Behind a servo motor's encoder an opening of 55 mm must be closed against dust and splashes, yet stay easy to open when the encoder needs replacing. The part seats on a flat, machined face round that opening; four M3 screws reach their threads through this face at (±29.6, −18.3) and (±25.5, 31.5) from the motor's axis. A cable socket begins 7 mm behind the face, and the lower corners, more than 24 mm from both centre lines, must stay free, but for a 3 mm round in the angle, for a screwdriver to the mounting bolts. The motor is 72 mm wide and reaches from 35 mm below its axis to 40 mm above; from 37 mm up it is only 61 mm wide, to clear the skirts of the drive on top. The motor already uses an O-ring of 58 x 1.5 elsewhere, and purchasing would like no further size; 4,000 a year.

Nothing here runs or bears load, so I want a part that needs no machining. Die-cast in A380 it comes out to size, and is only tumbled and painted.

The plate is 3 mm thick. With pan heads of 2.4 mm on top it takes 5.4 of the 7 mm before the socket. Its outline follows the motor's, with the lower corners notched.

A low ring, 54.6 mm across and 2 mm high, drops into the 55 mm opening and centres the cover with 0.2 mm of play all round, enough for an as-cast surface.

The O-ring already in use lies in a face groove outside the opening, 2 mm wide and 1.15 mm deep, so its 1.5 mm cord is squeezed by 0.35 mm. That leaves 1.85 mm of metal under the groove. The groove's sides open slightly toward the face, and the screw holes taper, so that the die releases both.

CAD program (CadQuery, mm):

```python
"""Rear cover. z is the motor's axis and counts back from the motor's front, so the face that the cover seats on is at z = 219; y points up."""

import math
import cadquery as cq

CORE_DRAFT = 2
CLEARANCE_HOLE = {3: 3.4, 4: 4.5}
CORD, GROOVE_W, GROOVE_DEEP = 1.5, 2.0, 1.15  # O-rings
BARREL_R, FLANK_ANGLE = 36, 9
NOTCH_X, NOTCH_Y, NOTCH_R = 24, 24, 3
SADDLE_HALF, SADDLE_Y = 32.5, 40
FLANGE = 70
HOUSING_END = 216
REAR_BORE = 61
REBATE_X = 30.5
REBATE_Y = 37
SHIELD_T = 3
COVER_T = 3
REAR_INSET = 0.3
SHIELD_END = HOUSING_END + SHIELD_T
POT_MOUTH_D = 55
COVER_SCREWS = [(side * x, y) for x, y in ((29.6, -18.3), (25.5, 31.5)) for side in (-1, 1)]
COVER_PILOT = 2
sin, cos = (lambda a, f=f: f(math.radians(a)) for f in (math.sin, math.cos))


def polar(r, angle):
    return r * cos(angle), r * sin(angle)


def ring(points):
    """Half a section (radius, z), revolved about the motor's axis."""
    return cq.Workplane("XZ").polyline(points).close().revolve(360, (0, 0, 0), (0, 1, 0))


def flank(y, inset=0):
    """Half the motor's width at the height y above its axis."""
    return (BARREL_R - inset - abs(y) * sin(FLANK_ANGLE)) / cos(FLANK_ANGLE)


FLANK_TOP, FLAT_HALF = ((BARREL_R - half * cos(FLANK_ANGLE)) / sin(FLANK_ANGLE) for half in (SADDLE_HALF, FLANGE / 2))


def motor_section(below, above, inset=0):
    """The motor's outline through the corners of its right half, below and above the bulge; a third number rounds a corner."""
    x, y = polar(BARREL_R - inset, FLANK_ANGLE)
    lower = [p[:2] for p in below] + [(x, -y)]
    upper = [(x, y)] + [p[:2] for p in above]
    bottom = [(-u, v) for u, v in lower[::-1]] + lower
    top = upper + [(-u, v) for u, v in upper[::-1]]

    sketch = cq.Sketch()
    for chain in (bottom, top):
        for start, end in zip(chain, chain[1:]):
            sketch = sketch.segment(start, end)
    for side in (-1, 1):
        sketch = sketch.arc((side * x, -side * y), (side * (BARREL_R - inset), 0.0), (side * x, side * y))
    sketch = sketch.assemble()

    for u, v, radius in (p for p in below + above if len(p) > 2):
        for side in (-1, 1):
            corner = cq.selectors.NearestToPointSelector((side * u, v, 0))
            sketch = sketch.vertices(corner).fillet(radius).reset()
    return sketch


def underside(inset=0):
    """Corners of the lower right quarter: a flat to lie on, a flank, and the notch."""
    x, y = NOTCH_X - inset, NOTCH_Y - inset
    return [(FLAT_HALF, inset - FLANGE / 2), (x, -flank(x, inset), 1.2), (x, -y, NOTCH_R), (flank(y, inset), -y, 1.2)]


def rear_section():
    i = REAR_INSET
    above = [(SADDLE_HALF - i, FLANK_TOP), (SADDLE_HALF - i, REBATE_Y - 3), (REBATE_X - i, REBATE_Y - i), (REBATE_X - i, SADDLE_Y - i, 1)]
    return motor_section(underside(i), above, i)


seat = cq.Workplane("XY", origin=(0, 0, SHIELD_END))
pilot_r, groove_r = POT_MOUTH_D / 2 - 0.2, (REAR_BORE - CORD) / 2

pilot = ring([
    (pilot_r, SHIELD_END),
    (pilot_r - 0.1, SHIELD_END - COVER_PILOT + 0.4),
    (pilot_r - 0.5, SHIELD_END - COVER_PILOT),
    (pilot_r - 2, SHIELD_END - COVER_PILOT),
    (pilot_r - 2.6, SHIELD_END),
])
groove = ring([
    (groove_r - GROOVE_W / 2 - 0.1, SHIELD_END),
    (groove_r - GROOVE_W / 2, SHIELD_END + GROOVE_DEEP),
    (groove_r + GROOVE_W / 2, SHIELD_END + GROOVE_DEEP),
    (groove_r + GROOVE_W / 2 + 0.1, SHIELD_END),
])
screw_holes = (
    cq.Workplane("XY", origin=(0, 0, SHIELD_END))
    .pushPoints(COVER_SCREWS)
    .circle((CLEARANCE_HOLE[3] + 0.3) / 2)
    .extrude(COVER_T, taper=3)
)

result = (
    seat.placeSketch(rear_section())
    .extrude(COVER_T, taper=CORE_DRAFT)
    .union(pilot)
    .cut(groove)
    .cut(screw_holes)
)
```
